This sliding gear gives second speed in an oil-filled tractor gearbox, and carries a separate 37-tooth ring, 16 wide with a 56 mm bore, that gives third. It slides on a shaft with a 28-tooth involute spline of module 1.25 and 37.5 outside diameter, and moves 19 mm from neutral to mesh fully with a 34-tooth, module 3 gear, 16 wide, on a shaft 90 mm away, whose near face is 3 mm off in neutral; the ring must start 18 mm behind this gear's leading face. The clutch lets at most 260 N m through, shifts are made by hand without synchronising, and 300 are needed a year.

Centres of 90 mm at module 3 leave 26 teeth for this gear. At 260 N m the teeth carry 260 / 0.039 = 6.7 kN over a 16 mm face. Unsynchronised shifts also batter their ends, so I choose 16MnCr5, hobbed and case-hardened. The teeth are pointed on the leading face only, because the gear enters mesh from that side.

A 2 mm collar, 62 across, sets the ring at its 18 mm. Behind it a ground seat of 56.05 takes the ring's 56 bore over 16 mm. That 0.05 of interference gives about 42 MPa, and with friction 0.12 it holds roughly 400 N m, so the ring needs no key.

The bore is broached for the spline. From there to the tooth roots, 16 mm of steel remains.

The model, in CadQuery:

```python
"""High gear."""

import math
import cadquery as cq


def toward(centre, reach, angle):
    return centre[0] + reach * math.cos(math.radians(angle)), centre[1] + reach * math.sin(math.radians(angle))


def spline_size(teeth):
    """Outside of a splined shaft, and the bore of its hub before broaching."""
    return SPLINE_MODULE * (teeth + 2), SPLINE_MODULE * (teeth - 2) + 0.1


PRESSURE_ANGLE = 20
SPLINE_MODULE, SPLINE_PLAY = 1.25, 0.16  # involute splines, hobbed on the shaft and broached in the hub
MODULE = 3
BACKLASH = 0.15
GEAR_WIDE = 16
POINT_START, POINT_SLOPE = 7.5, 0.45  # the pointing of sliding teeth begins so far under the pitch circle, and deepens outward
SECOND = (26, 34)
MAIN_SPLINE = 28
HIGH_SEAT = 56.05
EDGE = 0.5


def flank(module, teeth, thicker, radii):
    """(radius, half the tooth's angle) along an involute tooth."""
    angle = math.radians(PRESSURE_ANGLE)
    base = module * teeth / 2 * math.cos(angle)
    at_base = (math.pi / 2 + thicker / module) / teeth + math.tan(angle) - angle
    rolls = [math.acos(min(base / r, 1)) for r in radii]
    return [(r, math.degrees(at_base - math.tan(roll) + roll)) for r, roll in zip(radii, rolls)]


def in_gaps(teeth, tool):
    """The tool, repeated in every gap; a tooth stands on +x."""
    return (
        cq.Workplane("XY")
        .polarArray(0, 180 / teeth, 360, teeth)
        .eachpoint(lambda loc: tool.val().moved(loc))
    )


def tooth_gap(module, teeth, wide, backlash=0):
    """What the hob takes from a blank between two teeth."""
    root, tip = module * (teeth / 2 - 1.25), module * (teeth / 2 + 1.1)
    start = max(root, module * teeth / 2 * math.cos(math.radians(PRESSURE_ANGLE)))
    side = flank(module, teeth, -backlash, [root] + [start + (tip - start) * f for f in (0, 0.4, 1)])
    right, left = ([toward((0, 0), r, hand * (half - 180 / teeth)) for r, half in side] for hand in (1, -1))
    return (
        cq.Workplane("XY")
        .moveTo(*left[0])
        .threePointArc((root, 0), right[0])
        .lineTo(*right[1])
        .threePointArc(right[2], right[3])
        .lineTo(tip + module, 0)
        .lineTo(*left[3])
        .threePointArc(left[2], left[1])
        .close()
        .extrude(wide)
    )


def spline_hole(teeth):
    outside, bore = spline_size(teeth)
    side = flank(SPLINE_MODULE, teeth, SPLINE_PLAY, [bore / 2 - 0.1, SPLINE_MODULE * teeth / 2, outside / 2 + 0.15])
    return [toward((0, 0), r, 360 * k / teeth + hand * half) for k in range(teeth) for hand in (-1, 1) for r, half in side[::-hand]]


def pointing_groove(teeth):
    """A 102 degree cutter runs up and outward through each gap of the lower face, and leaves the teeth with pointed ends."""
    start, long = MODULE * teeth / 2 - POINT_START, POINT_START + MODULE + 3
    half = 8 / math.sqrt(1 - POINT_SLOPE**2)
    deep = 8 / math.hypot(1, POINT_SLOPE)
    along = cq.Plane(origin=(start, 0, 0), xDir=(0, 1, 0), normal=(1, 0, POINT_SLOPE))
    return (
        cq.Workplane(along)
        .polyline([(0, 0), (-half, -deep), (half, -deep)])
        .close()
        .extrude(math.hypot(long, long * POINT_SLOPE))
    )


teeth = SECOND[0]
bore = spline_size(MAIN_SPLINE)[1]

# the turned blank, with its square outer edges chamfered
rim = cq.Workplane("XY").circle(MODULE * (teeth + 2) / 2).extrude(GEAR_WIDE).faces("|Z").edges().chamfer(EDGE)
collar = cq.Workplane("XY").workplane(offset=GEAR_WIDE).circle(62 / 2).extrude(2).faces(">Z").edges().chamfer(EDGE)
seat = cq.Workplane("XY").workplane(offset=GEAR_WIDE + 2).circle(HIGH_SEAT / 2).extrude(GEAR_WIDE).faces(">Z").edges().chamfer(EDGE)
wheel = (
    rim.union(collar)
    .union(seat)
    .cut(cq.Workplane("XY").circle(bore / 2).extrude(100, both=True))
    .edges("%CIRCLE")
    .edges(cq.selectors.RadiusNthSelector(0))
    .chamfer(EDGE)
)

wheel = wheel.cut(in_gaps(teeth, tooth_gap(MODULE, teeth, GEAR_WIDE, BACKLASH)))
wheel = wheel.cut(in_gaps(teeth, pointing_groove(teeth)))
wheel = wheel.cut(cq.Workplane("XY").polyline(spline_hole(MAIN_SPLINE)).close().extrude(100, both=True))

result = wheel
```
